A wafer cassette lift has a light frame at its front that carries a sensor hood. This upright stands against the left side of the base casting and holds the left end of the frame's top angle. Measure from the base's lower front left corner. The base's side is 38 mm high, with M6 threads at 9.5 back and 30 up, 25.5 back and 8.5 up, and 41.5 back and 30 up. The angle is 51 × 51 × 6 mm; its top is 254 up, one leg lies flat and the other hangs down with its back face 51 behind the front. It ends 15.5 outside the base's side. Two M4 screws come down through it, 7.75 outside that side, 13.5 and 37.5 back. If the loading cradle strikes the hood, the upright takes about 100 N forward at its top. We need 300 a year, for cleanroom use.

The upright must hold the angle square and stay stiff when the hood is struck. I mill it from 6061-T6 flat bar, 15.5 × 51 mm, so that it ends flush with the angle on the outside, front and back. The 100 N acts 216 mm above the base's top edge: 21,600 N mm over a section modulus of 15.5 × 51²/6 = 6,719 mm³ gives 3.2 MPa.

It is 248 mm tall, so the angle's 6 mm flat leg brings the top to 254. A rebate 6 mm deep at the rear takes the hanging leg. It runs 0.3 mm lower than the leg, so the angle rests on the upright's top and not on the rebate's floor.

Three counterbores 6 mm deep sink the M6 heads flush. The M4 threads are 12 mm deep in the top, with 5.75 mm of metal on each side. They are cut in a jig, as the bar stands on end for them.

CAD program (CadQuery, mm):

```python
"""Left upright."""

import cadquery as cq

PITCH = {1.6: 0.35, 2: 0.4, 2.5: 0.45, 3: 0.5, 4: 0.7, 5: 0.8, 6: 1}
CLEAR = {2: 2.2, 2.5: 2.9, 3: 3.4, 4: 4.5, 5: 5.5, 6: 6.6, 8: 9}
COUNTERBORE = {2.5: 5.3, 3: 6, 4: 8, 6: 11}
UPRIGHT_T, UPRIGHT_D, FRAME_H, ANGLE_T = 15.5, 51, 254, 6
UPRIGHT_SCREWS, UPRIGHT_SINK = [(9.5, 30), (25.5, 8.5), (41.5, 30)], 6  # y, z
ANGLE_SCREW_Y = (13.5, 37.5)


def tapped(body, points, thread, depth):
    """Blind threads, with the core hole three pitches deeper."""
    return (
        body.pushPoints(points)
        .hole(thread, depth)
        .pushPoints(points)
        .hole(thread - PITCH[thread], depth + 3 * PITCH[thread])
    )


top = FRAME_H - ANGLE_T
rebate_z = FRAME_H - UPRIGHT_D - 0.3

upright = (
    cq.Workplane("YZ")
    .polyline([
        (0, 0),
        (UPRIGHT_D, 0),
        (UPRIGHT_D, rebate_z),  # rebate for the angle's leg
        (UPRIGHT_D - ANGLE_T, rebate_z),
        (UPRIGHT_D - ANGLE_T, top),
        (0, top),
    ])
    .close()
    .extrude(-UPRIGHT_T)
)

upright = (
    upright.copyWorkplane(cq.Workplane("ZY", origin=(-UPRIGHT_T, 0, 0)))
    .pushPoints([(z, y) for y, z in UPRIGHT_SCREWS])
    .cboreHole(CLEAR[6], COUNTERBORE[6], UPRIGHT_SINK)
)

result = tapped(
    upright.copyWorkplane(cq.Workplane("XY", origin=(-UPRIGHT_T / 2, 0, top))),
    [(0, y) for y in ANGLE_SCREW_Y],
    4,
    12,
)
```
